An insect lamp stands on four posts on a robot's flat roof. Design the base that joins the posts' feet, carries the lower tube support, and lets dead insects and rain out. Origin: the lamp's axis, at the roof.

The posts stand at 134 mm radius, 90 degrees apart. Each has an 8 mm spigot, 6.05 mm long, that rests on the roof itself, pulled down by an M5 screw from below; above it the post is 10 mm thick. The tube support has a 22 mm round foot in the middle, its underside 6 mm up, with a pilot hole for a 3.5 mm tapping screw. A raised ring on the roof, 2.5 mm high, begins at 148 mm radius. It is in two halves, and water runs out through the 24 mm gaps between them, in line with two opposite posts.

Live wires at 4000 V end 27 mm above the roof, out to 112 mm radius. Stay 10 mm away and don't conduct. The base only steadies the posts. Sun, rain, -20 to 50 °C; 40 a year, with no money for a mould.

It must insulate, and it has sockets, ribs and holes in several directions, which suits sintered PA12. At 40 a year printing needs no tool. It is painted against the sun.

The base is a ring from 118 to 144 mm radius with a cross of 16 mm arms and a 48 mm disc in the middle. The four open quarters let insects and rain through to the roof. Everything flat is 6 mm thick, except the sockets' floors, which are printed at 6.4 mm. The posts' shoulders must hold the base down with a little play, so that the screws clamp metal, not nylon. Sintered PA12 holds about 0.3 mm either way, and paint adds to it, so a floor printed at 6 mm can come out 0.25 mm too thick or more, and the screws then clamp nylon. After painting, the floors are therefore faced over their full width to 5.9 to 6.0 mm above the underside, which leaves 0.05 to 0.15 mm of play. A floor printed 0.3 mm low still has 0.1 mm to take off. The model below shows the floors as printed.

Each post has a socket, 18 mm across and 22 high, with a rib to each side to steady it. The sockets stay 13 mm from the live wires. A 3 mm weep hole empties each one.

Water on the roof leaves through four notches under the rim, 14 mm wide and 3 high. Small insects wash out with it; larger ones stay behind the 6 mm rim until someone brushes them out, which must only be done with the 4000 V grid switched off. The tube support's screw comes from below, and its head sinks into a recess 3.2 mm deep.

The part in CadQuery (millimetres):

```python
"""Lamp base."""

import cadquery as cq

LAMP_POST_R = 134
LAMP_POST_D = 10
LAMP_BASE, LAMP_BASE_T, SOCKET_D, SOCKET_H = (118, 144), 6, 18, 22
LAMP_DRAIN, SOCKET_DRAIN, POST_SPIGOT = (14, 3), 3, 8  # under the base's rim in each quarter; from each socket; the posts stand on the deck itself
FLOOR_STOCK = 0.4  # on the sockets' floors as printed; after painting they are faced to 5.9 to 6.0 above the underside

base = (
    cq.Workplane("XY")
    .circle(LAMP_BASE[1])
    .circle(LAMP_BASE[0])
    .extrude(LAMP_BASE_T)
    .moveTo(0, 0)
    .rect(2 * LAMP_POST_R, 16)
    .extrude(LAMP_BASE_T)
    .moveTo(0, 0)
    .rect(16, 2 * LAMP_POST_R)
    .extrude(LAMP_BASE_T)
    .moveTo(0, 0)
    .circle(24)
    .extrude(LAMP_BASE_T)
    .polarArray(LAMP_POST_R, 0, 360, 4)
    .circle(SOCKET_D / 2)
    .extrude(SOCKET_H)
    .polarArray(LAMP_POST_R, 0, 360, 4)
    .rect(5, SOCKET_D + 16)
    .extrude(SOCKET_H - 8)
    .polarArray(LAMP_POST_R, 0, 360, 4)
    .circle(POST_SPIGOT / 2 + 0.2)
    .cutBlind(SOCKET_H)
    .polarArray(sum(LAMP_BASE) / 2, 45, 360, 4)
    .rect(LAMP_BASE[1] - LAMP_BASE[0] + 4, LAMP_DRAIN[0])
    .cutBlind(LAMP_DRAIN[1])
)

socket_drain = (
    cq.Workplane("YZ", origin=(LAMP_POST_R, 0, LAMP_BASE_T + SOCKET_DRAIN / 2 + 0.2))
    .circle(SOCKET_DRAIN / 2)
    .extrude(-SOCKET_D)
)
for turn in (0, 90, 180, 270):
    base = base.cut(socket_drain.rotate((0, 0, 0), (0, 0, 1), turn))

result = (
    base.faces(">Z")
    .workplane(origin=(0, 0, 0))
    .polarArray(LAMP_POST_R, 0, 360, 4)
    .hole(LAMP_POST_D + 0.4, SOCKET_H - LAMP_BASE_T - FLOOR_STOCK)
    .faces("<Z")
    .workplane(origin=(0, 0, 0))
    .cboreHole(4, 8, 3.2)
)
```
